A robot's powered cargo lid turns on a 10 mm cross shaft, and two bearers carry that shaft 63 mm above a 6 mm frame plate. Each holds a flanged plastic bush, 12 mm outside, 10 mm long, with a flange 18 mm wide and 1 mm thick. Measured from the robot's midplane, the lid's levers begin 59 mm out, and the bearer stands just inside them. The plate can be drilled freely and is within reach from below. When the actuator stalls, one bearer takes up to 240 N, directed rearwards and 55° up. As the lid opens, its front edge swings past in front of the shaft about 17 mm from the axis, down to 13 mm below it. Some rain gets in. Yearly need: 300.

The lid's edge decides the outline. Round the shaft the block is a head of 9 mm radius on an upright 18 mm wide, so its front face stays 9 mm ahead of the axis while the edge passes. Only below that does it flare forwards, in a 20 mm radius, into a foot 40 mm long.

The foot reaches forwards because the push tips the block rearwards. 240 N × cos 55° × 63 mm is 8.7 N m about the rear edge; the front M5 screw, 33 mm from that edge, holds most of it with about 250 N, plus its share of the lift. Both threads are 12 mm deep.

It is milled from 6061-T6 plate, 12 mm thick. That covers the bush's 9 mm barrel and leaves its flange room beside the lever. The 12 mm bore keeps a 3 mm wall, and its chamfers lead the bush in. Bare 6061 stands the rain that gets in.

CAD program (CadQuery, mm):

```python
"""Hinge block. The origin lies on the shaft's axis, midway through the block's thickness; x points to the robot's rear, y up."""

import cadquery as cq

PLATE_T = 6
RING_Z = 653
RING_TOP = RING_Z + PLATE_T
HINGE_Z = 722
HUB_R = 9
BLOCK_T = 12
BLOCK_FOOT = (-31, 9)
BLOCK_SCREWS = (-24, 2)
TAP_DRILL = {3: 2.5, 4: 3.3, 5: 4.2, 6: 5, 8: 6.8, 10: 8.5, 16: 14.5}
TAP_RUN_OUT = 2.5

BLOCK_SOLE, BLOCK_THREAD = RING_TOP - HINGE_Z, 12

BLOCK_EDGE = cq.Workplane("XZ", origin=(0, BLOCK_SOLE, 0))

result = (
    cq.Workplane("XY")
    .moveTo(BLOCK_FOOT[0], BLOCK_SOLE)
    .lineTo(HUB_R, BLOCK_SOLE)
    .lineTo(HUB_R, 0)
    .threePointArc((0, HUB_R), (-HUB_R, 0))
    .lineTo(-HUB_R, -20)
    .lineTo(BLOCK_FOOT[0], BLOCK_SOLE + 20)
    .close()
    .moveTo(0, 0)
    .circle(12 / 2)
    .extrude(BLOCK_T / 2, both=True)
    .edges(cq.selectors.NearestToPointSelector((-HUB_R, -20, 0)))
    .fillet(20)
    .edges(cq.selectors.NearestToPointSelector((BLOCK_FOOT[0], BLOCK_SOLE + 20, 0)))
    .fillet(6)
    .edges("%CIRCLE")
    .filter(lambda e: e.IsClosed())
    .chamfer(0.4)
    # Blind threads, with the drilled hole running on below them.
    .copyWorkplane(BLOCK_EDGE)
    .pushPoints([(x, 0) for x in BLOCK_SCREWS])
    .cboreHole(TAP_DRILL[5], 5, BLOCK_THREAD, BLOCK_THREAD + TAP_RUN_OUT)
)
```
